Between a robot's elbow and its cable cover, this seal keeps out splashes and dust. Positions are x, z in mm from the elbow's pivot. The cover's edge is the tangent line round circles (x, z, radius) at (150, 109, 16), (159, 90, 16), (177, 91, 17), (266, 160, 26), (266, 244, 26) and (192, 244, 26), with a hollow bend of radius 14 about (152, 141). M4 screws pass at (181, 257), (277, 257), (282, 157), (217, 108) and (175, 165). The cover presses with a rim about 4 mm wide and with bosses of 7 mm radius at the screws; the housing's land is 11 mm wide, with bosses of 6 mm radius at the screws. The joint closes to a 1.2 mm gap. Grease may reach it. The cover comes off for service, and 400 seals are fitted a year.

Both faces are flat and milled, so a flat gasket is enough. NBR resists the grease, and a steel-rule die cuts outline, window and holes in one stroke at little tool cost.

The sheet is 1.5 mm thick. Closed to 1.2 mm it is squeezed by 0.3/1.5 = 20%, which takes up small errors in the faces.

The outer edge follows the cover, so the fitter can see that it lies right. The band is 8 mm wide: twice the cover's rim, so it still seals if it shifts a little, and narrower than the housing's 11 mm land, so it doesn't hang into the opening. Round each screw it widens to an eye of 7 mm radius, the size of the cover's boss, with a 4.5 mm hole. The eye reaches up to 1 mm past the housing's smaller boss, which does no harm: 3.75 mm of rubber is still clamped all round the hole. The inner corners where eyes meet the band are rounded to 2 mm, so that the rubber doesn't tear there when it is peeled off.

The model, in CadQuery:

```python
"""Side gasket, drawn flat: y here is the elbow's z."""

from math import acos, atan2, cos, hypot, pi, sin
import cadquery as cq

GASKET = 1.5
GASKET_WIDE = 8
CLEAR = {3: 3.4, 4: 4.5, 5: 5.5, 6: 6.6, 8: 9, 10: 11, 12: 13.5, 14: 15.5, 16: 18}


def inset(circles, by):
    return [(x, y, r - by) for x, y, r in circles]


SIDE_COVER = [(150, 109, 16), (159, 90, 16), (177, 91, 17), (266, 160, 26), (266, 244, 26), (192, 244, 26), (152, 141, -14)]
SIDE_SCREWS = [(181, 257), (277, 257), (282, 157), (217, 108), (175, 165)]


def tangents(circles):
    """For each circle: where the outline comes on, its middle, and where it goes off."""
    turns = [atan2(y1 - y0, x1 - x0) - acos((r0 - r1) / hypot(x1 - x0, y1 - y0)) for (x0, y0, r0), (x1, y1, r1) in zip(circles, circles[1:] + circles[:1])]
    arcs = []
    for (x, y, r), on, off in zip(circles, turns[-1:] + turns, turns):
        sweep = (off - on) % (2 * pi) - (2 * pi if r < 0 else 0)
        arcs.append([(x + r * cos(a), y + r * sin(a)) for a in (on, on + sweep / 2, off)])
    return arcs


def underside():
    return cq.Workplane("XY", origin=(0, 0, -GASKET / 2))


def outline(circles):
    arcs = tangents(circles)
    flat = underside().moveTo(*arcs[0][0])
    for arc, after in zip(arcs, arcs[1:] + arcs[:1]):
        flat = flat.threePointArc(arc[1], arc[2]).lineTo(*after[0])
    return flat.close()


def cover_gasket(shape, screws):
    """A band under a cover's wall, with an eye round each screw."""
    inner = outline(inset(shape, GASKET_WIDE))
    rim = inner.val()
    eyes = underside().pushPoints(screws).circle(7).extrude(GASKET)
    window = inner.extrude(GASKET).cut(eyes)

    def at_eye(edge):
        c = edge.Center()
        return any(abs(hypot(c.x - x, c.y - y) - 7) < 0.01 for x, y in screws) and rim.distance(edge) < 0.01

    window = window.edges("|Z").filter(at_eye).fillet(2)
    holes = underside().pushPoints(screws).circle(CLEAR[4] / 2).extrude(GASKET)
    return outline(shape).extrude(GASKET).cut(window).cut(holes)


result = cover_gasket(SIDE_COVER, SIDE_SCREWS)
```
